- One half of a hollow stalk that hangs a spray head under a drone's motor. This half lies toward +y and takes the screws from the other, which meets it at y = 0.
- Datum: x outward along the arm, z up, zero on the arm tube's axis.
- Hangs on a lug 10 mm thick (y = ±5) that ends at z = -45, by M4 bolts along y at x = ±22, z = -39.
- Spray motor: upright at x = 47, 42 mm across, z = -177 to -147, with a 47 mm flange whose underside is at z = -174.5. A ring below bears at z = -177.
- Valve: centre (-28, 0, -137), 20 mm stem pointing toward +x and 20° up. A 14 mm hexagon neck, 34.75 to 37.45 mm along it, must not turn.
- A 4 mm lead enters from -x at z = -88.
- The whole head weighs 0.5 kg; motor torque 0.44 N m.
- Chemicals, wash-down. 40,000 a year.

Motor, valve and leads are too awkward to thread into a closed tube. Split along its middle plane, the stalk opens like a book: lay them in, then close it. Injection-moulded PA6-GF30 gives a light, stiff shell of about 2.5 mm, though it thins to 1.5 mm on the slope below the valve and is 4 mm behind the raised panel.

At the top a thicker block is slotted for the lug, leaving cheeks of 4.4 mm for the M4 bolts. At the bottom the floor, about 2.3 mm thick, lies between motor flange and ring, so the head's own screws trap the stalk without extra fixings. A bead runs round the outside there. A notch in the floor's split edge stops the motor turning. Without it all is round there: the ring seats on the motor's own face, so the screws don't squeeze the floor, and the head's weight gives only about 0.03 N m of friction (5 N x 0.3 x 0.022 m) against 0.44 N m. The notch goes through the floor, 2.1 mm deep in y, from x = 22 into the motor's opening. The other half's designer is asked for the same notch, and the ring's designer for a key that rises into the pair: 4 mm wide, 2 mm high and from x = 22.3 to 25.7, clear of the motor. The head's screws tie the ring to the motor, and the key presses on the floor with 19 N (0.44 N m / 0.023 m), or about 3 MPa.

A rib with half a hexagon keys the valve. Three posts have 2.4 mm pilot holes for 2.9 mm tapping screws, spread between the valve side and the motor side. Everything draws along y, with the notches for lug, valve, lead and key in the rim, so the mould needs no slides. A raised panel marks the outer face.

The model, in CadQuery:

```python
"""Stalk half B."""

import math
import cadquery as cq

DRAFT = 1
WALL = 2.5
CLEARANCE = {3: 3.4, 4: 4.5, 5: 5.5, 6: 6.6, 8: 8.4}
MOUNT_LUG = [(-22, -39), (22, -39)]
STALK_ROWS = [(-48, -8, 26, 33), (-58, -12, 30, 41), (-76, -13, 31, 43), (-100, -18, 48, 48), (-144, -15, 76, 54), (-160, 12, 76, 55), (-177, 18.5, 75.5, 56)]
STALK_SCREWS, HEAD_X, HEAD_Z, VALVE_AT, VALVE_LEAN = [(-4, -102), (3, -145), (58, -137)], 47, -177, (-28, -137), 20
STALK_CHEEK, STALK_PANEL = 9.5, [(12, -86), (60, -76), (95, -140), (51, -143)]
ATOMIZER_D = 42
RING_NOTCH = (22, 2.1)  # takes half of the ring's key, which stops the motor turning: where it starts, depth


def sin(a):
    return math.sin(math.radians(a))


def cos(a):
    return math.cos(math.radians(a))


def tan(a):
    return math.tan(math.radians(a))


VALVE_ORIGIN = (VALVE_AT[0], 0, VALVE_AT[1])
VALVE_AXIS = (cos(VALVE_LEAN), 0, sin(VALVE_LEAN))
ACROSS_VALVE = cq.Plane(origin=VALVE_ORIGIN, xDir=(-sin(VALVE_LEAN), 0, cos(VALVE_LEAN)), normal=VALVE_AXIS)
BESIDE_VALVE = cq.Plane(origin=VALVE_ORIGIN, xDir=VALVE_AXIS, normal=(0, -1, 0))
VALVE_NECK = (14, 35, 37.2)  # a rib in each half keys the valve by a hexagon neck: across flats, from, to


def section(z, x0, x1, half):
    """A rounded outline at height z, with a short flat at each end."""
    r = half - 2
    k = r * (1 - math.sqrt(0.5))
    return (
        cq.Workplane("XY", origin=(0, 0, z))
        .moveTo(x0, -2)
        .threePointArc((x0 + k, k - half), (x0 + r, -half))
        .lineTo(x1 - r, -half)
        .threePointArc((x1 - k, k - half), (x1, -2))
        .lineTo(x1, 2)
        .threePointArc((x1 - k, half - k), (x1 - r, half))
        .lineTo(x0 + r, half)
        .threePointArc((x0 + k, half - k), (x0, 2))
        .close()
        .val()
    )


def stalk_body(inset):
    wires = [section(z, x0 + inset * 1.15, x1 - inset * 1.15, w / 2 - inset) for z, x0, x1, w in STALK_ROWS]
    body = cq.Workplane(obj=cq.Solid.makeLoft(wires, True))
    # the ends lean by 0.6 degrees
    shift, rise = inset * 0.9 / cos(0.6), 40 * tan(0.6)
    top, bottom = STALK_ROWS[0][0] - shift, HEAD_Z + shift
    between = (
        cq.Workplane("YZ", origin=(-60, 0, 0))
        .polyline([(-40, bottom + rise), (40, bottom - rise), (40, top + rise), (-40, top - rise)])
        .close()
        .extrude(160)
    )
    return body.intersect(between)


def stalk_openings():
    """For the mount's lug, the motor, the valve, the lead and the ring's key."""
    notch_end = HEAD_X - 20
    return [
        cq.Workplane("XZ", origin=(0, 0, -37.75)).rect(70, 15.5).extrude(5.1, taper=DRAFT),
        cq.Workplane("XY", origin=(HEAD_X, 0, HEAD_Z - 1)).circle((ATOMIZER_D + 0.2) / 2).extrude(5),
        cq.Workplane(ACROSS_VALVE).circle(10).extrude(24),
        cq.Workplane("YZ", origin=(-22, 0, -88)).circle(5.5 / 2).extrude(16),
        cq.Workplane("XZ", origin=((RING_NOTCH[0] + notch_end) / 2, 0, HEAD_Z + 1.5))
        .rect(notch_end - RING_NOTCH[0], 5)
        .extrude(RING_NOTCH[1], taper=DRAFT),
    ]


def stalk_moulding():
    """The half toward -y."""
    panel = cq.Sketch().polygon(STALK_PANEL[::-1] + STALK_PANEL[-1:]).vertices().fillet(3)
    cheek = cq.Sketch().rect(66, 18).vertices().fillet(1.2)
    ring = (
        cq.Workplane("XZ", origin=(HEAD_X, 0, 0))
        .polyline([(26, HEAD_Z + 2.8), (31, HEAD_Z + 3.3), (31, HEAD_Z + 5.7), (26, HEAD_Z + 6.2)])
        .close()
        .revolve(360, (0, 0, 0), (0, 1, 0))
    )
    stalk = (
        stalk_body(0)
        .union(stalk_body(-1.5).intersect(cq.Workplane("XZ").placeSketch(panel).extrude(30, taper=DRAFT)))
        .union(cq.Workplane("XZ", origin=(0, 0, -41)).placeSketch(cheek).extrude(STALK_CHEEK, taper=0.6))
        .union(ring)
        .cut(stalk_body(WALL))
    )

    inside = stalk_body(0.5)
    for x, z in STALK_SCREWS:
        post = cq.Solid.makeCone(3.2, 3.8, 30, cq.Vector(x, 0, z), cq.Vector(0, -1, 0))
        stalk = stalk.union(inside.intersect(cq.Workplane(obj=post)))

    thickness, spread = VALVE_NECK[2] - VALVE_NECK[1], 2 * 30 * tan(0.6)
    rib = (
        cq.Workplane(BESIDE_VALVE)
        .center((VALVE_NECK[1] + VALVE_NECK[2]) / 2, 0)
        .rect(thickness, 24)
        .workplane(offset=30)
        .rect(thickness + spread, 24 + spread)
        .loft(ruled=True)
    )
    neck = (
        cq.Workplane(ACROSS_VALVE)
        .workplane(offset=VALVE_NECK[1] - 1)
        .polygon(6, (VALVE_NECK[0] + 0.1) / cos(30))
        .extrude(thickness + 2)
    )
    stalk = stalk.union(inside.intersect(rib)).cut(neck)

    for opening in stalk_openings():
        stalk = stalk.cut(opening)
    stalk = stalk.cut(cq.Workplane("XZ").pushPoints(MOUNT_LUG).circle(CLEARANCE[4] / 2).extrude(STALK_CHEEK + 1))
    for x, z in STALK_SCREWS:
        pilot = cq.Solid.makeCone(1.2, 1.2 - 19 * tan(0.6), 19, cq.Vector(x, 0, z), cq.Vector(0, -1, 0))
        stalk = stalk.cut(cq.Workplane(obj=pilot))

    return stalk.intersect(cq.Workplane("XZ", origin=(20, 0, -100)).rect(200, 200).extrude(60))


right = stalk_moulding()

result = right.mirror("XZ")
```
